The shell of a manual balancing valve joins two pipes and carries the headwork and two gauge ports. Datum: the middle of the pipe axis, x toward the inlet.

- Pipes: 3/4-14 NPT, coaxial, entering up to 16 mm; end faces at most 100 mm apart.
- Headwork axis: crosses at x = 5 mm and leans 30° from upright toward the outlet. Along it, the seat face is at 4 mm and the bonnet's 30 mm flange rests at 39.5 mm. The bonnet's M24 x 1.5 thread ends 16 mm lower, with a 22 x 2 mm O-ring under its flange.
- Closing part: 19.8 mm shoulder; 16 x 2 mm rubber washer and 14.7 mm cone below it; lifts 7.5 mm; lands with 1,500 N.
- Ports: M12 x 1, 7.5 mm deep, with 10 x 1.5 mm O-rings; at x = ±20 mm, tilted 45° to one side, shoulders 21.5 mm from the pipe axis. Each senses one side of the seat.
- Water at 20.7 bar, proof 31 bar, -20 to 121 °C.
- 20,000 a year.

Pipe and headwork axes share one plane, so I part the forging dies there and hot forge the body in brass CW617N. At 20,000 a year the dies pay. Sockets, waterways, neck and bosses are then machined with straight tools.

The seat bore and both waterways are 15 mm. The inlet runs 3 mm below the pipe axis, under the seat; the outlet runs 2.5 mm above it. A counterbore of 19 x 1.2 mm takes the rubber's bulge and leaves the shoulder a landing 0.4 mm wide: 1500 / 24.4 mm² = 61 MPa. The 22.5 mm chamber clears the shoulder by 1.35 mm all round.

Hexagons of 31 mm across flats take the spanner and leave about 2 mm outside the pipe thread. Each port hole ends flat, and a 4 mm drilling leads on to the water.

The webs beside the port holes are thin. Between the downstream port's hole and the neck, the axes pass 19.4 mm apart, so 19.4 - 12 - 6 leaves 1.4 mm. The same hole's floor lies 10.5 - 1.8 - 7.5 = 1.2 mm over the outlet. The thinnest web is at the foot of each port hole, 26.3 - 20 - 5.5 = 0.8 mm from the end of the pipe socket. All of them have the same water on both sides, so none bears the pressure.

The model, in CadQuery:

```python
"""Body. The inlet runs under the seat and the outlet over it; each port taps one of them through the flat floor of its hole."""

import math
import cadquery as cq

LENGTH = 89
END_AF, END_CORNER_R = 31, 1.5
END_START, END_FLAT = 32.5, (35.5, 42)
TUBE_D, SOCKET_START, SOCKET_D = 26.4, 21.5, 30
PIPE_D, PIPE_MINOR, PIPE_PITCH, PIPE_TAPER, PIPE_ROOT = 26.57, 23.67, 1.814, 1 / 16, 0.07  # 3/4-14 NPT, ASME B1.20.1: diameters at the face
PIPE_MOUTH, PIPE_CHAMFER = 27, 1.7
PIPE_THREAD, PIPE_DEPTH = 16, 18.2  # takes a pipe wrench tight and one turn more
PAD_X, PAD_D, MARK_HEIGHT = 27.5, 5.5, 0.5
FLOW_ARROW = [(-5.5, 0), (-2, -2.2), (-2, -0.9), (3.5, -0.9), (3.5, 0.9), (-2, 0.9), (-2, 2.2)]
STOCK, BLEND, BOSS_EDGE = 1, 1.5, 1
WAY_D = 15  # seat bore and both waterways
INLET, OUTLET = (4, -3), (-7, 2.5)  # x and z of the inlet's point and of the outlet's flat end
LEAN, STEM_X = 30, 5
NECK_SIDE = [(12.85, -2.5), (14.1, 15), (14.3, 39)]  # radius and height
NECK_RIM_D, NECK_RIM, NECK_TOP = 30.4, 34, 39.5
SEAT, SEAT_CONE, SEAT_BORED, THROAT_D, THROAT_END, CHAMBER_D = 4, 1.9, 6, 14.5, -11.5, 22.5
SEAT_ROOM_D, SEAT_ROOM = 19, 1.2  # takes the seat washer's bulge when the valve is shut
NECK_THREAD_D = 24
NECK_THREAD = 18.5
GLAND_D, GLAND_DEPTH, GLAND_LEAD = 25.2, 3.2, 0.5
PORT_X, PORT_TILT = 20, 45
BOSS_D, BOSS_TOP = 17, 22
RIDGE, RIDGE_Y, RIDGE_Z = (35, 20), 1, 6.5  # where the boss ends behind the parting
PORT_SEAT, SPOT_D = 21.5, 14.5
PORT_D = 12
PORT_GROOVE = 2
BOSS_GLAND_D, BOSS_MOUTH, BOSS_THREAD, BOSS_DRILL, BOSS_DEPTH, TAPPING_D = 12.4, 13.2, 9.5, 11, 11, 4
LEAD_IN = 30
AXIS_Z = END_AF / math.sqrt(3) - END_CORNER_R * (2 / math.sqrt(3) - 1)
NECK = cq.Location((STEM_X, 0, 0), (0, 1, 0), -LEAN)
BOSSES = [cq.Location((x, 0, 0), (1, 0, 0), PORT_TILT) for x in (PORT_X, -PORT_X)]


def point(d):
    """Length of a 118 degree drill point."""
    return d / 2 / math.tan(math.radians(59))


def lead_in(d):
    """Length of a cone that narrows by d to lead an O-ring in."""
    return d / 2 / math.tan(math.radians(LEAD_IN))


def turned(*outline, at=cq.Location()):
    """Revolves an outline of (diameter, height), closed along its axis."""
    corners = [(d / 2, z) for d, z in outline]
    corners = [(0, corners[0][1])] * (corners[0][0] > 0) + corners + [(0, corners[-1][1])] * (corners[-1][0] > 0)
    solid = cq.Workplane("XZ").polyline(corners).close().revolve(360, (0, 0, 0), (0, 1, 0))
    return cq.Workplane(obj=solid.val().moved(at))


def blended(body, branch, radius):
    """Joins a branch to the body and fillets the edges where they meet."""
    joined = body.union(branch)
    old = cq.Compound.makeCompound(body.edges().vals() + branch.edges().vals())

    def is_new(edge):
        places = edge.positions([0.1, 0.3, 0.5, 0.7, 0.9])
        return any(cq.Vertex.makeVertex(*p.toTuple()).distance(old) > 1e-4 for p in places)

    return joined.edges().filter(is_new).fillet(radius)


def make_forging():
    """The body as it leaves the dies, which part at y = 0."""
    end, along = LENGTH / 2, cq.Location((0, 0, 0), (0, 1, 0), 90)
    corner = END_AF / math.sqrt(3)
    flats = [(corner * math.cos(math.radians(a)), corner * math.sin(math.radians(a))) for a in range(30, 390, 60)]
    spanner_end = (
        cq.Workplane("YZ")
        .workplane(offset=END_START - 1)
        .polyline(flats)
        .close()
        .extrude(end - END_START + 4)
        .edges("|X")
        .fillet(END_CORNER_R)
        .intersect(turned((SOCKET_D - 2, END_START - 0.6), (2 * AXIS_Z + 1, END_FLAT[0] + 0.3), (2 * AXIS_Z + 1, END_FLAT[1] - 0.3),
                          (END_AF - 4, end + STOCK), (0, end + STOCK + 1.2), at=along))
    )
    neck = (
        cq.Workplane("XZ")
        .moveTo(*NECK_SIDE[0])
        .threePointArc(NECK_SIDE[1], NECK_SIDE[2])
        .lineTo(0, NECK_SIDE[2][1])
        .lineTo(0, -8)
        .lineTo(9, -8)
        .close()
        .revolve(360, (0, 0, 0), (0, 1, 0))
    )
    neck = cq.Workplane(obj=neck.val().moved(NECK * cq.Location((0, 0, 0), (0, 0, 1), 90)))
    boss = (
        cq.Workplane(cq.Plane(BOSSES[0] * cq.Location((0, 0, BOSS_TOP))))
        .slot2D(BOSS_D + 1, BOSS_D, 90)
        .copyWorkplane(cq.Workplane("XZ", origin=(PORT_X, RIDGE_Y, RIDGE_Z)))
        .slot2D(*RIDGE, 90)
        .loft(ruled=True)
        .faces("<Y or >Y")
        .edges()
        .fillet(BOSS_EDGE)
    )

    half = [(TUBE_D, SOCKET_START - 1.5), (SOCKET_D, SOCKET_START + 1), (SOCKET_D, END_FLAT[0] + 3)]
    forging = (
        turned(*[(d, -x) for d, x in half[::-1]], *half, at=along)
        .edges("%CIRCLE")
        .filter(lambda e: abs(e.Center().x) < PAD_X)
        .fillet(2 * BLEND)
    )
    for branch, radius in ((neck, 2 * BLEND), (boss, BLEND), (boss.translate((-2 * PORT_X, 0, 0)), BLEND)):
        forging = blended(forging, branch, radius)
    forging = forging.union(
        turned((NECK_RIM_D - 3, NECK_RIM - 1.5), (NECK_RIM_D, NECK_RIM), (NECK_RIM_D, NECK_TOP - 0.6),
               (NECK_RIM_D - 2.4, NECK_TOP + STOCK), (0, NECK_TOP + STOCK + 1.2), at=NECK)
    )
    forging = forging.union(spanner_end).union(spanner_end.rotate((0, 0, 0), (0, 0, 1), 180))
    arrow_plane = cq.Workplane("XZ", origin=(0, 0.5 - TUBE_D / 2, 0))
    arrow_head = (
        arrow_plane
        .polyline(FLOW_ARROW[:2] + FLOW_ARROW[-1:])
        .close()
        .extrude(0.5 + MARK_HEIGHT, taper=10)
    )
    # the shaft starts inside the head, so that the corners between them stay sharp
    arrow_shaft = (
        cq.Workplane("XZ", origin=(0, 0.5 - TUBE_D / 2, 0))
        .polyline([(-3.5, -0.9), *FLOW_ARROW[3:5], (-3.5, 0.9)])
        .close()
        .extrude(0.5 + MARK_HEIGHT, taper=10)
    )
    pads = (
        cq.Workplane("XZ")
        .workplane(offset=SOCKET_D / 2 - 0.5)
        .pushPoints([(PAD_X, 0), (-PAD_X, 0)])
        .circle(PAD_D / 2)
        .extrude(0.5 + MARK_HEIGHT / 2, taper=10)
    )
    return forging.union(arrow_head.union(arrow_shaft)).union(pads)


PIPE_BORE = [(PIPE_MOUTH, 0), *[(PIPE_MINOR - depth * PIPE_TAPER, -depth) for depth in (PIPE_CHAMFER, PIPE_DEPTH)]]


def pipe_thread():
    """The groove of the taper thread, turn by turn from outside the face at z = 0."""
    height, turns = (PIPE_D - PIPE_MINOR) / 2 + 0.03, []
    root, crest = PIPE_ROOT / 2, PIPE_ROOT / 2 + height * math.tan(math.radians(30))
    profile = [(0, -root), (0, root), (-height, crest), (-height - 0.5, crest), (-height - 0.5, -crest), (-height, -crest)]
    cone = math.atan(PIPE_TAPER / 2)
    slant = 1 / math.cos(cone)  # a conical helix is measured along the cone's side
    for k in range(-1, math.ceil(PIPE_THREAD / PIPE_PITCH)):
        depth = min((k + 1) * PIPE_PITCH, PIPE_THREAD)
        radius = (PIPE_D - depth * PIPE_TAPER) / 2
        rails = [
            cq.Wire.makeHelix(PIPE_PITCH * slant, (depth - k * PIPE_PITCH) * slant, radius + x,
                              center=cq.Vector(0, 0, z), angle=math.degrees(cone)).Edges()[0]
            for x, z in profile
        ]
        sides = [cq.Face.makeRuledSurface(a, b) for a, b in zip(rails, rails[1:] + rails[:1])]
        ends = [
            cq.Face.makeFromWires(cq.Wire.makePolygon(corners, close=True))
            for corners in ([rail.startPoint() for rail in rails], [rail.endPoint() for rail in rails])
        ]
        groove = cq.Solid.makeSolid(cq.Shell.makeShell(sides + ends))
        turns.append(groove.moved(cq.Location((0, 0, -depth), (0, 0, 1), -360 * depth / PIPE_PITCH)))
    return turns


end, gland = LENGTH / 2, NECK_TOP - GLAND_DEPTH
body = make_forging()
turns = pipe_thread()
for side, (x, z), tip in ((1, INLET, point(WAY_D)), (-1, OUTLET, 0)):
    along = cq.Location((0, 0, 0), (0, 1, 0), 90 * side)
    face = along * cq.Location((0, 0, end))
    body = body.cut(turned((40, 5), (40, 0), *PIPE_BORE, at=face))
    for turn in turns:
        body = body.cut(cq.Workplane(obj=turn.moved(face)))
    body = body.cut(turned((0, 0), (WAY_D, tip), (WAY_D, end), at=cq.Location((x, 0, z)) * along))
body = body.cut(
    turned((0, THROAT_END), (THROAT_D, THROAT_END + point(THROAT_D)), (THROAT_D, SEAT - SEAT_BORED), (WAY_D, SEAT - SEAT_BORED),
           (WAY_D, SEAT - SEAT_CONE), (WAY_D + 2 * (SEAT_CONE - SEAT_ROOM), SEAT - SEAT_ROOM), (SEAT_ROOM_D, SEAT - SEAT_ROOM), (SEAT_ROOM_D, SEAT), (CHAMBER_D, SEAT),
           (CHAMBER_D, NECK_TOP - NECK_THREAD), (NECK_THREAD_D, NECK_TOP - NECK_THREAD), (NECK_THREAD_D, gland), (GLAND_D, gland),
           (GLAND_D, NECK_TOP - GLAND_LEAD), (GLAND_D + 2 * GLAND_LEAD, NECK_TOP), (34, NECK_TOP), (34, NECK_TOP + 5), at=NECK)
)
gland, thread, floor = PORT_SEAT - PORT_GROOVE, PORT_SEAT - BOSS_THREAD, PORT_SEAT - BOSS_DEPTH
for boss in BOSSES:
    body = body.cut(
        turned((0, 0), (TAPPING_D, point(TAPPING_D)), (TAPPING_D, floor), (BOSS_DRILL, floor), (BOSS_DRILL, thread),
               (PORT_D, thread), (PORT_D, gland), (BOSS_GLAND_D, gland), (BOSS_GLAND_D, PORT_SEAT - lead_in(BOSS_MOUTH - BOSS_GLAND_D)), (BOSS_MOUTH, PORT_SEAT),
               (SPOT_D, PORT_SEAT), (SPOT_D, PORT_SEAT + 10), at=boss)
    )

result = body
```
